This panel closes the lower end of a driverless vehicle, carries its controls and hides its fuses. Datum: wheel axis, centreline and ground; X points out of this end.

- Opening: Z 60 to 141, Y ±277. The surrounding shell dips to Z 96 within Y ±62, widening to ±110 at Z 141. Lights fill the corners beyond Y ±244 below Z 81.
- The face follows a 901 mm radius in plan, foremost at X 461; beyond Y ±232 it turns back on a 98 mm corner radius.
- M4 threads in steel lugs: X 419, Y 173 and 217, Z 97; X 437, Y ±135, Z 115. Another lug's face is at X 414, Y −237, Z 97.
- Emergency stop at Y 195, Z 97: 16 mm thread, head 34 across and 22 high, travel 3.5. Only the head may project.
- Four 16 mm push buttons, heads 18 across and 2 high, projecting 1 mm at most: Y −212 and −184, Z 90 and 116.
- Fuses reach X 448 within Y ±54; changed in the aisle.
- 1,000 a year.

Curved face, sunk controls and screw seats all open outward, so one injection moulding in ABS makes them together. Walls are 3 mm, and the wells widen outward by 1 in 30 on the radius so that the mould releases.

The stop button's well is 58 mm across, with its floor at X 422. The face there is at X 439.6, so the head stands out 4.4 mm, more than its 3.5 mm travel. Two screws share that floor, which rests on its lugs. Two more sit in 11 mm wells. Four screws in all bare the fuses.

The push buttons' seats are about 4 mm deep; the heads project at most 0.3 mm. No screw is near them. A rib behind the panel ends 0.2 mm from the lug at Y −237 and backs the panel when a button is pressed. A gap of 0.5 mm runs round the outline, which follows the shell's dip and clears the lights; along the foot it is 0.9 to 1.3 mm.

The part in CadQuery (millimetres):

```python
"""Rear fascia. Four screws take it off, and bare the fuses."""

import math
import cadquery as cq

NOSE, HALF, CORNER, NOSE_R, SIDE_TAPER = 460, 315, 130, 900, 1.5
WALL = 3
SEAM = 0.5
SHELL_Z = 60
DECK_Z = 181
LIGHT_TOP = 81
FASCIA_HALF, FASCIA_TOP, FASCIA_R, FASCIA_RIM = 277, 141, 10, 7
FASCIA_PLAN = (461, 305, 98)
VEE_TOP, VEE_FOOT, VEE_Z = 110, 62, 96  # half widths and height of the notch where the shell dips
POCKET_Y = -180
POCKET_Z = 97
POCKET_X = 417
POCKET_PITCH = 114
WELL_Y, WELL_D, WELL_X = 195, 58, 422  # the stop button stands further out of its well than it travels
WELL_PITCH, BUTTON_HOLE = 44, 16.2
KEY_SEAT_D, KEY_SEATS = 22, [(x, y, z) for x, y in ((432, -212), (438, -184)) for z in (90, 116)]  # in the rear fascia; the first is the brake release
SCREW_WELL_D, SCREW_WELL_X, SCREW_WELL_YS, SCREW_WELL_Z = 11, 440, (-135, 135), 115
LIGHT_GAP_Y = 244  # the lights run in under the rear fascia's corners
KEY_LUG = (POCKET_X - WALL, POCKET_Y - POCKET_PITCH / 2)  # at the rear it backs the fascia behind the keys
COATS = 0.2  # room for the powder on two faces
X = cq.Vector(1, 0, 0)
Z = cq.Vector(0, 0, 1)
COARSE = {4: 5.5, 5: 6.5, 6: 7.5}  # holes that take up the scatter of weldments and bends


def polar(r, angle):
    return cq.Vector(r * math.cos(math.radians(angle)), r * math.sin(math.radians(angle)))


def outline(points, height):
    """A wire square to X, through corners (y, z) or (y, z, radius)."""
    marks = []
    for k, (x, y, *r) in enumerate(points):
        at = cq.Vector(x, y)
        if not any(r):
            marks.append((at, None, at))
            continue
        back, on = ((cq.Vector(*points[i % len(points)][:2]) - at).normalized() for i in (k - 1, k + 1))
        half = math.acos(back.dot(on)) / 2
        leg = r[0] / math.tan(half)
        marks.append((at + back * leg, at + (back + on).normalized() * (r[0] / math.sin(half) - r[0]), at + on * leg))
    last = marks[-1][2]
    sketch = cq.Workplane("YZ", origin=(height, 0, 0)).moveTo(last.x, last.y)
    for start, middle, end in marks:
        sketch = sketch.lineTo(start.x, start.y)
        if middle is not None:
            sketch = sketch.threePointArc((middle.x, middle.y), (end.x, end.y))
    return sketch.close().val()


def shifted(points, by):
    """The same corners, moved to the left of their way."""
    moved = []
    for k, (x, y, *r) in enumerate(points):
        at = cq.Vector(x, y)
        before = (at - cq.Vector(*points[k - 1][:2])).normalized()
        after = (cq.Vector(*points[(k + 1) % len(points)][:2]) - at).normalized()
        to = at + Z.cross(before + after) * (by / (1 + before.dot(after)))
        moved.append((to.x, to.y, r[0] - math.copysign(1, before.cross(after).z) * by if any(r) else 0))
    return moved


def corner_arc(nose, half, corner):
    """The centre of the plan's front left corner, and the angle at which the nose arc meets it."""
    nose_r = NOSE_R - NOSE + nose
    angle = math.degrees(math.asin((half - corner) / (nose_r - corner)))
    return cq.Vector(nose - nose_r, 0) + polar(nose_r - corner, angle), angle


def plan(nose, half, corner):
    """One end of the base seen from above, from x = 0 to the nose."""
    centre, meet = corner_arc(nose, half, corner)
    a, b, c = (centre + polar(corner, angle) for angle in (meet, 50, 90 - SIDE_TAPER))
    side = c.y + c.x * math.tan(math.radians(SIDE_TAPER))
    return (
        cq.Workplane("XY")
        .moveTo(0, -side)
        .lineTo(c.x, -c.y)
        .threePointArc((b.x, -b.y), (a.x, -a.y))
        .threePointArc((nose, 0), (a.x, a.y))
        .threePointArc((b.x, b.y), (c.x, c.y))
        .lineTo(0, side)
        .close()
    )


def lofted(wires):
    """A ruled solid through wires."""
    return cq.Workplane(obj=cq.Solid.makeLoft(wires, True))


def oblong(w, h, r, x, y, height):
    return outline([(x - w / 2, y - h / 2, r), (x + w / 2, y - h / 2, r), (x + w / 2, y + h / 2, r), (x - w / 2, y + h / 2, r)], height)


def holes(d, places):
    """Cutters along X for through holes at (y, z)."""
    return cq.Workplane("YZ").pushPoints(places).circle(d / 2).extrude(NOSE + 40)


def fascia_prism(grow, foot):
    """The fascia's outline seen from ahead, drawn along X with its draft."""
    left = [(LIGHT_GAP_Y, foot), (LIGHT_GAP_Y, LIGHT_TOP, 1)]
    left += [(FASCIA_HALF + (FASCIA_TOP - LIGHT_TOP) / 60, LIGHT_TOP), (FASCIA_HALF, FASCIA_TOP, FASCIA_R), (VEE_TOP, FASCIA_TOP, FASCIA_R), (VEE_FOOT, VEE_Z, FASCIA_R)]
    corners = left + [(-y, *rest) for y, *rest in left[::-1]]
    return lofted([outline(shifted(corners, -grow - draft), x) for x, draft in ((NOSE - 90, 0.8), (NOSE + 10, -0.4))])


def well(d, at, grow):
    deep = NOSE + 10 - at[0] + grow
    return cq.Solid.makeCone(d / 2 + grow, d / 2 + grow + deep / 30, deep, cq.Vector(*at) - X * grow, X)


def rear_pockets(grow):
    """The wells of the stop button and of two screws, and the keys' seats."""
    return cq.Workplane("XY").newObject(
        [well(WELL_D, (WELL_X, WELL_Y, POCKET_Z), grow), *[well(SCREW_WELL_D, (SCREW_WELL_X, y, SCREW_WELL_Z), grow) for y in SCREW_WELL_YS],
         *[well(KEY_SEAT_D, at, grow) for at in KEY_SEATS]]
    )


def fascia_body(less, foot):
    front = plan(*(size - less for size in FASCIA_PLAN)).extrude(DECK_Z)
    return fascia_prism(-SEAM - less, foot).intersect(front).cut(rear_pockets(less))


def behind_fascia():
    return plan(NOSE - FASCIA_RIM, HALF - FASCIA_RIM, CORNER - FASCIA_RIM).extrude(DECK_Z)


def fascia_skin():
    return (
        fascia_body(0, SHELL_Z + SEAM)
        .cut(fascia_body(WALL, SHELL_Z - 20))
        .cut(behind_fascia().cut(rear_pockets(WALL + 1)))
        .cut(holes(BUTTON_HOLE, [(WELL_Y, POCKET_Z)]))
        .cut(holes(COARSE[4], [(WELL_Y + side * WELL_PITCH / 2, POCKET_Z) for side in (-1, 1)]))
    )


x, y = KEY_LUG
rib = lofted([oblong(1.6, 14, 0.5, y, POCKET_Z, x + COATS), oblong(3, 16, 0.5, y, POCKET_Z, NOSE)])
fascia = (
    fascia_skin()
    .union(rib.intersect(fascia_body(WALL / 2, SHELL_Z)))  # it bears on a lug when a key is pressed
    .cut(holes(BUTTON_HOLE, [seat[1:] for seat in KEY_SEATS]))
    .cut(holes(COARSE[4], [(y, SCREW_WELL_Z) for y in SCREW_WELL_YS]))
)

result = fascia
```
